This part closes the drive compartment under a vacuum pump and cools its power parts. Sizes in mm from the centre of the housing's ledge: x forward, y away from the control panel, z up.

- Ledge at z 0, M4 threads at (±85, ±89). Opening 189 × 198; its middle 107 runs on to 227 along x.
- Panel stands at z 0, face at y −106, in a window 150 wide centred on x −2; M3 screws at (−63, −91), (−25, −90).
- Board underside at z 5.4; M3 screws at (±69, 84), (±69, −74), (22, −80), (−69, −8).
- Power parts lie at z 0; M3 screws at (22.4, 49.2), (61.7, 49.2), (−68, 28), (−43, 78), (−28, 78).
- Capacitor pins at 390 V under the board, within 24 × 42 around (2, 59.5).
- M4 earth screws at z 8: (−83, −30), (−83, 0).
- Nothing below z −11.
- Air, warmed by the pump, flows along x; room up to 40 °C.
- 4,000 a year.

Floor, heat sink and board carrier can be one piece if it conducts heat and takes threads. I die-cast it in aluminium A380: posts, bosses and fins come out of the die, and only the holes are cut afterwards.

The floor is 3 mm thick. Six posts lift the board by 5.4 mm, and two of 8 mm take the earth wires. The power parts must lie flat on top, so their screw bosses hang 3 mm below the floor instead, which gives 6 mm of thread.

Ten fins, 124 mm long and 7 mm deep, run along the air flow. They add about 10 × 2 × 7 × 124 = 17,400 mm² of surface and end 1 mm above the lower limit.

Under the capacitor pins the floor drops by 3 mm, so the board stands 8.4 mm above the earthed metal there. The underside drops with it and the wall stays at 3 mm. Fins and bosses have 3° draft.

CAD program (CadQuery, mm):

```python
"""Tray. Floor and heat sink of the controller; only its front edge shows."""

from math import radians, tan
import cadquery as cq

DRAFT = 1.2
FORGE_DRAFT = 3
BASE_X = -120
BASE_L = 200
BASE_W = 220
WINDOW_X = -122
WINDOW_W = 150
TRAY_Z = 17
TRAY_T = 3
BOARD_Z = 22.4
PANEL_Y = -106
TRAY_SCREWS = [(BASE_X + i * 85, j * 89) for i in (-1, 1) for j in (-1, 1)]
BOARD_SCREWS = [(-189, -74), (-189, 84), (-51, 84), (-51, -74), (-98, -80), (-189, -8)]  # the last earths the mains filter
TAB_SCREWS, EARTH, MODULE = [(-183, -91), (-145, -90)], (-203, -30, 25), (-78, 50)
MODULE_SCREWS = [(MODULE[0] + side * 19.65, MODULE[1] - 0.8) for side in (-1, 1)]
BOND = (-203, 0, 25)
FLAT_PACKS = {"Bridge": (-188, 28),
              "Boost transistor": (-163, 78),
              "Boost diode": (-148, 78)}
SINK_SCREWS = MODULE_SCREWS + list(FLAT_PACKS.values())
LINK = (-118, 59.5)
WELL = (24, 42)
TRAY_FINS, TRAY_FIN = range(-56, 71, 14), (124, 3, 7)


def rod(d, z0, z1, points):
    return cq.Workplane("XY", origin=(0, 0, z0)).pushPoints(points).circle(d / 2).extrude(z1 - z0)


def post(d, z0, z1, points, draft=FORGE_DRAFT):
    """A drafted round, d across at its free end z1."""
    foot = d / 2 + abs(z1 - z0) * tan(radians(draft))
    return cq.Workplane("XY", origin=(0, 0, z0)).pushPoints(points).circle(foot).extrude(z1 - z0, taper=draft)


def well(wall, height, taper):
    outline = cq.Sketch().rect(WELL[0] + 2 * wall, WELL[1] + 2 * wall).vertices().fillet(3 + wall)
    return cq.Workplane("XY", origin=(*LINK, TRAY_Z - TRAY_T)).placeSketch(outline).extrude(height, taper=taper)


holes = True

outline = (
    cq.Sketch()
    .rect(BASE_L - 14, BASE_W - 25)
    .rect(BASE_L + 25, 105)
    .push([(WINDOW_X - BASE_X, PANEL_Y + 10)])
    .rect(WINDOW_W - 1, 20)
    .reset()
    .clean()
    .vertices()
    .fillet(3.5)
)
tray = (
    cq.Workplane("XY", origin=(BASE_X, 0, TRAY_Z - TRAY_T))
    .placeSketch(outline)
    .extrude(TRAY_T, taper=DRAFT)
)

tray = tray.union(post(7, TRAY_Z, BOARD_Z, BOARD_SCREWS))
for *at, z in (EARTH, BOND):
    tray = tray.union(post(8, TRAY_Z, z, [tuple(at)]))
tray = tray.union(post(7, TRAY_Z - TRAY_T, TRAY_Z - 6, TAB_SCREWS + SINK_SCREWS))

fins = (
    cq.Workplane("XY", origin=(BASE_X, 0, TRAY_Z - TRAY_T))
    .pushPoints([(0, y) for y in TRAY_FINS])
    .slot2D(*TRAY_FIN[:2])
    .extrude(-TRAY_FIN[2], taper=3)
)
tray = tray.union(fins)

tray = tray.union(well(TRAY_T, -TRAY_T, 3)).cut(well(0, TRAY_T, -3))

if holes:
    tray = tray.cut(rod(3, 0, BOARD_Z, BOARD_SCREWS + TAB_SCREWS + SINK_SCREWS))
    for *at, z in (EARTH, BOND):
        tray = tray.cut(rod(4, 0, z, [tuple(at)]))
    tray = tray.cut(rod(4.5, 0, TRAY_Z, TRAY_SCREWS))

result = tray.translate((-BASE_X, 0, -TRAY_Z))
```
